- Small gear that turns a robot's forearm through a large wheel.
- Wheel: 106 teeth, module 1, 20° pressure angle, straight, 12 mm wide, of tempered steel. Centre distance 65 mm, adjustable by a few tenths at assembly.
- Shaft: a gearhead's output, 12 mm, with a 4 mm key whose top is 7.6 mm from the axis. The seat is 13.5 mm long from its shoulder, with an M3 thread in the end for a screw and washer.
- The wheel's teeth begin 1 mm beyond that shoulder.
- Load: 48 N m peak and 16 N m rated at the wheel, reversing all day. Lost motion here shows at the welding wire.
- Runs in grease. 1,500 a year.

A 65 mm centre distance at module 1 leaves 130 − 106 = 24 teeth. The tooth force at peak is 48 / 0.053 = 906 N. This gear turns more than four times for each turn of the wheel, so its teeth wear first. I take 16MnCr5, turned, hobbed and broached, then case harden the teeth and grind the bore.

Hardening distorts the teeth, so they are cut 0.04 mm thinner. The adjustable centre distance takes the play out again.

It does nothing for the key. A key that slides into its keyway with 0.03 mm of play, some 7 mm from the axis, lets the teeth rock by 0.03 × 12 / 7 = 0.05 mm at each reversal. So I have the gear bonded to the shaft at assembly, with high-strength retaining compound in the bore and the keyway. At peak the bond carries 906 × 12 / 6 = 1,812 N on some 440 mm² of bore, or 4 N/mm², and such a compound holds over 15. Gear and shaft are degreased first, and the compound cures before the grease goes in. A worn gear then comes off only with heat that would spoil the gearhead's grease, so the two are changed together.

The root circle is 21.5 mm across and the keyway's corners lie 8.05 mm from the axis, which leaves 2.7 mm of metal over the key. The gear is 14 mm long, so it covers the wheel's 12 mm with 1 mm to spare at each side. It also stands 0.5 mm past the shaft's end, so the washer clamps the gear and not the shaft.

The model, in CadQuery:

```python
"""Roll pinion."""

import math
import cadquery as cq

LEAD = 0.3  # chamfer on each corner
LENGTH = 14
OUTSIDE = 26
GEARHEAD_SHAFT = 12
KEY_WIDTH, KEY_REACH = 4, 7.8
MODULE, TEETH = 1, 24
BACKLASH = 0.04  # what each tooth is thinned by, in modules


def half_tooth(module, teeth, radius, backlash):
    """Half the angle that a 20 degree involute tooth spans at a radius."""
    involute = lambda a: math.tan(a) - a
    base = module * teeth / 2 * math.cos(math.radians(20))
    return (math.pi / 2 - backlash) / teeth + involute(math.radians(20)) - involute(math.acos(min(1, base / radius)))


def toothed(module, teeth, length, backlash):
    """A bar with the section of the gear; a tooth stands on +x."""
    pitch = module * teeth / 2
    root, tip, base = pitch - 1.25 * module, pitch + 1.1 * module, pitch * math.cos(math.radians(20))
    radii = [base + (tip - base) * k / 3 for k in range(4)]
    polar = lambda r, a: (r * math.cos(a), r * math.sin(a))
    step = 2 * math.pi / teeth
    foot = half_tooth(module, teeth, base, backlash)
    profile = cq.Workplane("XY").moveTo(*polar(root, -foot))
    for k in range(teeth):
        middle = step * k
        rise, fall = (
            [polar(r, middle + side * half_tooth(module, teeth, r, backlash)) for r in radii] for side in (-1, 1)
        )
        profile = (
            profile.lineTo(*rise[0])
            .spline(rise[1:], includeCurrent=True)
            .lineTo(*fall[-1])
            .spline(fall[-2::-1], includeCurrent=True)
            .lineTo(*polar(root, middle + foot))
            .threePointArc(polar(root, middle + step / 2), polar(root, middle + step - foot))
        )
    return profile.close().extrude(length)


blank = (
    cq.Workplane("XY")
    .circle(OUTSIDE / 2)
    .circle(GEARHEAD_SHAFT / 2)
    .extrude(LENGTH)
    .faces("|Z")
    .edges()
    .chamfer(LEAD)
)

# retaining compound in bore and keyway takes up its play
key_slot = cq.Workplane("XY").box(KEY_REACH, KEY_WIDTH, LENGTH, centered=(False, True, False))

result = blank.intersect(toothed(MODULE, TEETH, LENGTH, BACKLASH)).cut(key_slot)
```
